- Closes the inboard end of a wheel motor's tubular housing, and must come off for service.
- Datum: the housing's end face; depths run inward.
- The housing is 80 mm outside. Its mouth is 76 mm in bore to a depth of 8, then narrows to a 74 mm bore from depth 11.
- Two 4.5 mm holes go through the housing's wall at depth 5, each 120 degrees from the top.
- The motor's encoder, 40 mm in diameter, starts at depth 6. Its brake, 54 mm in diameter, starts at depth 15.
- It runs about 0.2 m above the soil in mud and rain, and is hosed down. It carries no load.
- 40 a year.

Mud and hose water call for a proper ring seal, and the 74 mm bore is the surface to seal on. The cap carries a 69 x 3 O-ring in a groove at depth 12 to 16, 69.2 mm in diameter. The gap there is 2.4 mm, which squeezes the ring by a fifth. On the way in the ring passes the wider mouth and its screw holes untouched, and meets the cone only after them.

I turn the cap from 6061-T6 bar, from both sides. A pilot of 75.9 mm centres it in the mouth, and a 4 mm end wall closes it flush with the housing's 80 mm outside. A plain flush rim gives neither fingers nor a tool a hold against the drag of the squeezed ring, and the cap must come off for service. So the rim has two notches for a screwdriver, opposite each other where it meets the housing's end face: 10 mm wide, 1.5 mm high and 2 mm deep. A 3 mm cutter mills them from the side, each a quarter turn from the top, clear of the screws. They stay outside the ring.

Inside, a 46 mm bore clears the encoder and a 58 mm step clears the brake by 2 mm. Two radial M4 threads take the screws. They are blind, so no water follows them to the motor.

The part in CadQuery (millimetres):

```python
"""Housing cap. The housing's end face lies at z = -103, depths run toward +z, and x points up."""

import cadquery as cq

PITCH = {3: 0.5, 4: 0.7, 5: 0.8, 6: 1, 8: 1.25, 10: 1.5, 16: 2}
O_GROOVE_D = 69.2
O_GROOVE_W = 4
HOUSING_D = 80
HOUSING_WALL = 3
HOUSING_IN = -103
CAP_SCREW = -98
CAP_RING = -89
PRY_W, PRY_H, PRY_DEPTH = 10, 1.5, 2  # notches in the rim, for a screwdriver


def tap_drill(d):
    return round(d - PITCH[d] + 0.01, 1)


def spin(outside, inside=()):
    """Revolves about z the section between two lists of (diameter, z)."""
    back = inside[::-1] or [(0, outside[-1][1]), (0, outside[0][1])]
    points = [(d / 2, z) for d, z in [*outside, *back]]
    return cq.Workplane("XZ").polyline(points).close().revolve(360, (0, 0, 0), (0, 1, 0))


def groove(d, z0, z1):
    return spin([(d + 10, z0), (d + 10, z1)], [(d, z0), (d, z1)])


def ring_groove(z):
    return O_GROOVE_D, z - O_GROOVE_W / 2, z + O_GROOVE_W / 2


def radial(degrees, z, d, depth, outside=HOUSING_D):
    hole = cq.Workplane("YZ", origin=(outside / 2 - depth, 0, z)).circle(d / 2).extrude(depth + 0.5)
    return hole.rotate((0, 0, 0), (0, 0, 1), degrees)


HOUSING_BORE = HOUSING_D - 2 * HOUSING_WALL  # the ring seals on it
MOUTH_D = HOUSING_BORE + 2
CAP_ANGLES = (120, 240)
CAP_PILOT, CAP_NOSE = MOUTH_D - 0.1, HOUSING_BORE - 0.2
CAP_OUTSIDE = [(HOUSING_D - 3, HOUSING_IN - 4), (HOUSING_D, HOUSING_IN - 2.5), (HOUSING_D, HOUSING_IN), (CAP_PILOT, HOUSING_IN), (CAP_PILOT, CAP_SCREW + 2.9), (CAP_NOSE, CAP_SCREW + 4),
               (CAP_NOSE, HOUSING_IN + 17.5), (CAP_NOSE - 1, HOUSING_IN + 18)]
CAP_INSIDE = [(46, HOUSING_IN), (46, HOUSING_IN + 13), (58, HOUSING_IN + 13), (58, HOUSING_IN + 18)]
CAP_THREAD, CAP_THREAD_DEPTH = 4, 9.5


def pry_slot(y):
    """The cutter's path: half of it lies in the rim, half in the air beside the pilot."""
    return cq.Workplane("XZ", origin=(0, y, HOUSING_IN)).slot2D(PRY_W, 2 * PRY_H).extrude(PRY_DEPTH, both=True)


cap = spin(CAP_OUTSIDE).cut(spin(CAP_INSIDE)).cut(groove(*ring_groove(CAP_RING)))
for a in CAP_ANGLES:
    cap = cap.cut(radial(a, CAP_SCREW, CAP_THREAD, CAP_THREAD_DEPTH, CAP_PILOT))
    cap = cap.cut(radial(a, CAP_SCREW, tap_drill(CAP_THREAD), CAP_THREAD_DEPTH + 2 * PITCH[CAP_THREAD], CAP_PILOT))
for s in (-1, 1):
    cap = cap.cut(pry_slot(s * HOUSING_D / 2))

result = cap
```
